A prosthetic wrist bends about this axle, which takes up to 3.5 N m from a worm wheel and hands it to two arms that carry the hand. From the middle of the wheel, two ball bearings of 8 mm bore lie at 12.5 to 17.5 mm on either side, the arms at 18 to 24 mm, and a position sensor's 8 mm hub at -11.5 to -8.5; the wheel's own bore is 8 mm, and its teeth push with 350 N at a radius of 10 mm. Cross pins of 2.5 mm join wheel and arms to the axle, at 6.5 and at ±21 mm, all pointing the same way, and it must be possible to push the axle in last, from one side; ten are needed a year.

Because it goes in last and from the side, the axle cannot have shoulders: it is a plain rod, 7.99 mm thick and 48 long, flush with the arms' outer faces. Chamfers at both ends lead it through the bearings.

I choose stainless 420, hardened and ground, so that the pins don't wear their holes oval. The three 2.5 mm cross holes are drilled in a jig while the steel is still soft. All 3.5 N m on a plain 8 mm rod is 16 × 3500 / (π × 8³) = 35 MPa, and even four times that at the edge of a hole is small for this steel. In bending, 350 N midway between bearings 30 mm apart adds 52 MPa. The size is therefore set by the bearings and not by strength.

CAD program (FreeCAD, mm):

```python
"""Flexor axle."""

import FreeCAD as App
import Part
from FreeCAD import Vector

LEAD_IN = 0.3
WRIST_WORM_AXLE = 8
WHEEL_PIN_Z = 6.5
FLEXOR_PIN_D = 2.5
YOKE_IN = 18
YOKE_OUT = 24
Y = Vector(0, 1, 0)


def both(half):
    return -half, half


def cross_holes(places, d, length):
    """Holes for cross pins, to both sides of their places."""
    return [Part.makeCylinder(d / 2, length, p - Y * (length / 2), Y) for p in places]


FLEXOR_CROSS_PIN = Vector(0, 0, WHEEL_PIN_Z)
YOKE_PINS = [Vector(0, 0, z) for z in both((YOKE_IN + YOKE_OUT) / 2)]


def axle(d, length, pins, pin_d):
    shaft = Part.makeCylinder(d / 2, length, Vector(0, 0, -length / 2))
    rims = [e for e in shaft.Edges if isinstance(e.Curve, Part.Circle)]
    shaft = shaft.makeChamfer(LEAD_IN, rims)
    return shaft.cut(cross_holes(pins, pin_d, 2 * d))


result = axle(WRIST_WORM_AXLE - 0.01, 2 * YOKE_OUT, [FLEXOR_CROSS_PIN, *YOKE_PINS], FLEXOR_PIN_D)
Part.show(result)
```
